A chest of drawers tips forward too easily when all its drawers are open. Add ballast that gives at least 32 N·m about the tipping line.

Measure forward from the inner face of the back panel: the tipping line is at 427.5 mm. The ballast can stand on the lowest rear rail, which is maple, 18 mm thick, 105 mm deep and 1,320 mm long between the posts. The drawer slides end 39 mm from the back, and the next rail is 177 mm above. Screws from the back panel enter the rail's rear edge at ±185 and ±555 mm from its middle, 18 mm deep, and must not be hit.

It must stay put when the chest is carried on its side or jolted in a van, and must not mark clothes or rust in a damp bedroom. 2,000 a year.

Little depth is free behind the drawers, so the ballast should be dense and as far back as it can go. I take a mild steel flat, 25 × 35 mm, sawn to 1,300 mm. It weighs 8.9 kg. Standing on its 25 mm side against the back, its centre is 415 mm behind the tipping line: 87.6 N × 415 mm = 36 N·m.

Laid the other way it would come within 4 mm of the slides; this way 14 mm remains. The length leaves 10 mm at each post.

Four 4 x 50 screws hold it, at ±120 and ±480 mm, well away from those of the back. They pass through 4.4 mm countersunk holes and go 15 mm into the 18 mm rail, so no point comes out below. Black paint keeps off rust.

CAD program (FreeCAD, mm):

```python
"""Counterweight, upright as fitted. The origin is the middle of its underside, 12.5 mm in front of the back panel's inner face."""

import FreeCAD as App
import Part
from FreeCAD import Vector

WEIGHT_W, WEIGHT_H, WEIGHT_L, WEIGHT_SCREW_XS = 25, 35, 1300, (-480, -120, 120, 480)
CASE_CLEAR = 4.4
CASE_SINK = 8.2

result = Part.makeBox(WEIGHT_L, WEIGHT_W, WEIGHT_H, Vector(-WEIGHT_L / 2, -WEIGHT_W / 2, 0))
sink_r = CASE_SINK / 2  # also the depth of the 90 degree countersink
for x in WEIGHT_SCREW_XS:
    hole = Part.makeCylinder(CASE_CLEAR / 2, WEIGHT_H + 2, Vector(x, 0, -1))
    sink = Part.makeCone(0, sink_r, sink_r, Vector(x, 0, WEIGHT_H - sink_r))
    result = result.cut(hole).cut(sink)

Part.show(result)
```
